Design the housing that hangs a motor wheel from its steering fork; 800 are needed a year, for dry, dusty halls. Taking the axle and the wheel's middle plane as datum, the fork's flat underside lies 57 mm above the axle, with M5 screws 33 and 49 mm inboard and 25 mm to each side; the tyre's flank is 17.5 mm inboard; the drive's spindle comes with a 62 mm pilot whose end face lies at 31 mm, M3 threads on a 56 mm circle and, on the same circle, a hole for a 3 mm dowel that is pressed into the housing. A 16 x 5 mm rotor bearing, a 48 x 14 mm brake with M3 screws on a 42 mm circle and a cover with encoder follow behind it, and three plugs, 10 x 7 mm and 14 mm long, come down through an opening of the fork, 16 mm wide and 21 to 33.5 mm inboard, to a junction on the cover, 26 mm wide and 14 mm deep. The wheel brings 270 N upward and 160 N along the axle at the floor, 55 mm below.

Pilot, bearing and brake must share one axis, so I mill the part from solid 6061 rather than weld it. It is then powder coated, with the bores, the threads, the seats of the spindle screws' heads and the faces toward spindle, brake and fork masked: a coat of some 0.08 mm would close the H7 fits and settle under the screws.

The shape is a round house of 33 mm radius under square shoulders that meet the fork. Its front stops at 19 mm, 1.5 mm from the tyre. A 6 mm wall across the middle holds the rotor bearing; the pilot's bore is on one side, the brake's 48.4 mm room on the other.

At its end face the wheel tips the spindle by 270 × 31 + 160 × 55 = 17 N m. The four M3 screws come from behind through 22.5 mm of the house, and the worst, with its share of the pull along the axle, sees about 200 N.

A 16 mm slot, 19 mm deep in the top, lets the plugs drop into a room 30 mm wide. A hood reaches back over that room only, so the lower part stays short. Each flank has a slanting brace, raised by 5 mm, close under the fork. Four M5 threads, 13 mm deep, take the fork's screws.

CAD program (CadQuery, mm):

```python
"""Carrier. The origin lies on the axle in the wheel's middle plane; z runs along the axle, negative inboard, and y points up."""

import math
import cadquery as cq

PITCH = {3: 0.5, 4: 0.7, 5: 0.8, 6: 1, 8: 1.25, 12: 1.75}  # ISO metric coarse
CLEAR = {3: 3.4, 4: 4.5, 5: 5.5, 6: 6.6, 8: 9}  # ISO 273 medium


def sin(a):
    return math.sin(math.radians(a))


def cos(a):
    return math.cos(math.radians(a))


def tan(a):
    return math.tan(math.radians(a))


def ring(d, count, start=0):
    return [(d / 2 * cos(start + 360 * k / count), d / 2 * sin(start + 360 * k / count)) for k in range(count)]


def grid(xs, ys):
    return [(x, y) for x in xs for y in ys]


def both(v, about=0):
    return (about - v, about + v)


WHEEL_D = 110
CARRIER_R, CARRIER_Z, CARRIER_TOP = 33, (-57, -19), 57
HOOD_Z, HOOD_Y, HOOD_R = -76, (12, 31, 45), 6  # the hood over the plugs: foot and head of its slope, and its top
BRACE, BRACE_T = (-35, 45, 36, 8, 34), 5  # z, y, length, width, angle
CARRIER_WALL_Z = (-37, -31)
CARRIER_ROOM = (24.2, 30, 42)  # brake room radius, plug room width and top
CARRIER_SCREWS = grid((-49, -33), both(25))  # seen from above
SPIGOT_D = 62
SPIGOT_SCREWS = ring(56, 4, 45)
SPIGOT_HEAD_Z = -53.5
SPIGOT_HEAD_HOLE = 6
SPIGOT_DOWEL_AT, SPIGOT_DOWEL, SPIGOT_DOWEL_DEEP = [(28, 0)], (3, 10), 6  # it turns the stator's leads to their slot
DUCT_W = 16
LEAD_POCKET_X = (-52, -22)
LEAD_POCKET_DEEP = 19
LEAD_SLOT = (0, -25, 17, 11, 90)  # for the motor's leads: x, y (counted downward, so it lies above the axle), length, width, angle
M3_THREAD, CARRIER_THREAD = 8, 13
COVER_T, COVER_SCREWS = 2, {CARRIER_Z[0]: [(0, -29)], HOOD_Z: grid(both(26), (39.5,))}  # the screws of each face
ROTOR_BEARING = (8, 16, 5)  # 688
SHAFT_PASS = 13
BRAKE_SCREWS = ring(42, 3, 30)


def slot(plane, x, y, length, width, angle=0):
    return cq.Workplane(plane).center(x, y).slot2D(length, width, angle)


def holes(points, d, plane, deep, sink=0, point=False):
    """Holes from a plane down into the part, with a 90 degree countersink or a drill's point."""
    profile = [(0, 0)]
    if sink:
        profile += [(sink / 2, 0), (d / 2, -(sink - d) / 2)]
    else:
        profile += [(d / 2, 0)]
    tip = d / 2 / tan(70) if point else 0
    profile += [(d / 2, -deep), (0, -deep - tip)]
    drill = cq.Workplane("XZ").polyline(profile).close().revolve(360, (0, 0), (0, 1)).val()
    return cq.Workplane(plane).pushPoints(points).eachpoint(lambda at: drill.moved(at), True)


def tapped(body, points, d, plane, deep):
    """Blind threads, with the core hole three pitches deeper."""
    return (
        body.cut(holes(points, d, plane, deep))
        .cut(holes(points, round(d - PITCH[d], 1), plane, deep + 3 * PITCH[d], point=True))
    )


def level(z):
    return cq.Plane((0, 0, z), (1, 0, 0), (0, 0, 1))


def under(z):
    """A face that looks toward -z, here inboard; its y runs against the piece's."""
    return cq.Plane((0, 0, z), (1, 0, 0), (0, 0, -1))


def flipped(points):
    return [(x, -y) for x, y in points]


CARRIER_TOP_FACE = cq.Plane((0, CARRIER_TOP, 0), (0, 0, 1), (0, 1, 0))
CARRIER_SIDE = cq.Plane((0, 0, 0), (0, 0, 1), (-1, 0, 0))


def carrier_outline():
    """A round motor house under square shoulders."""
    return (
        cq.Workplane(level(HOOD_Z))
        .moveTo(-CARRIER_R, 0)
        .threePointArc((0, -CARRIER_R), (CARRIER_R, 0))
        .lineTo(CARRIER_R, CARRIER_TOP)
        .lineTo(-CARRIER_R, CARRIER_TOP)
        .close()
    )


def carrier_profile():
    """The carrier from the side, in z and y."""
    (back, front), (foot, head, top) = CARRIER_Z, HOOD_Y
    corners = [(front, -CARRIER_R), (front, CARRIER_TOP), (back, CARRIER_TOP), (back, top), (HOOD_Z, top), (HOOD_Z, head), (back, foot), (back, -CARRIER_R)]
    near = cq.selectors.NearestToPointSelector
    return (
        cq.Workplane(CARRIER_SIDE)
        .polyline(corners)
        .close()
        .extrude(WHEEL_D, both=True)
        .edges("|X")
        .edges(near((0, top, back)) + near((0, foot, back)))
        .fillet(HOOD_R + COVER_T)
        .edges("|X")
        .edges(near((0, head, HOOD_Z)))
        .fillet(HOOD_R)
    )


def make_carrier():
    back, front = CARRIER_Z
    carrier = (
        carrier_outline()
        .extrude(front - HOOD_Z)
        .intersect(carrier_profile())
        .union(slot(CARRIER_SIDE, *BRACE).extrude(CARRIER_R + BRACE_T, both=True))
    )

    floor = level(CARRIER_WALL_Z[1])
    wall = CARRIER_WALL_Z[1] - CARRIER_WALL_Z[0]
    carrier = (
        carrier
        .cut(holes([(0, 0)], SPIGOT_D, level(front), front - CARRIER_WALL_Z[1], sink=SPIGOT_D + 1))  # H7
        .cut(holes([(0, 0)], ROTOR_BEARING[1], floor, ROTOR_BEARING[2], sink=ROTOR_BEARING[1] + 1))  # H7
        .cut(holes(SPIGOT_SCREWS, CLEAR[3], floor, CARRIER_WALL_Z[1] - SPIGOT_HEAD_Z))
        .cut(holes(SPIGOT_SCREWS, SPIGOT_HEAD_HOLE, under(HOOD_Z), SPIGOT_HEAD_Z - HOOD_Z))
        .cut(holes(SPIGOT_DOWEL_AT, SPIGOT_DOWEL[0], floor, SPIGOT_DOWEL_DEEP))
        .cut(holes(SPIGOT_DOWEL_AT, SPIGOT_DOWEL[0] - 0.2, floor, SPIGOT_DOWEL_DEEP + 2, point=True))
        .cut(holes([(0, 0)], SHAFT_PASS, level(front), front - back))
    )

    radius, width, height = CARRIER_ROOM
    room_deep = CARRIER_WALL_Z[0] - HOOD_Z
    plug_room = (
        cq.Workplane(level(HOOD_Z))
        .center(0, height / 2)
        .rect(width, height)
        .extrude(room_deep)
        .edges("|Z")
        .fillet(7.5)
    )
    carrier = (
        carrier
        .cut(holes([(0, 0)], 2 * radius, under(HOOD_Z), room_deep))
        .cut(plug_room)
        .cut(slot(under(CARRIER_WALL_Z[0]), *LEAD_SLOT).extrude(-wall))
        .cut(holes(BRAKE_SCREWS, 3, floor, wall))
    )

    for z, points in COVER_SCREWS.items():
        carrier = tapped(carrier, flipped(points), 3, under(z), M3_THREAD)
    carrier = tapped(carrier, CARRIER_SCREWS, 5, CARRIER_TOP_FACE, CARRIER_THREAD)

    x0, x1 = LEAD_POCKET_X
    return carrier.cut(slot(CARRIER_TOP_FACE, (x0 + x1) / 2, 0, x1 - x0, DUCT_W).extrude(-LEAD_POCKET_DEEP))


result = make_carrier()
```
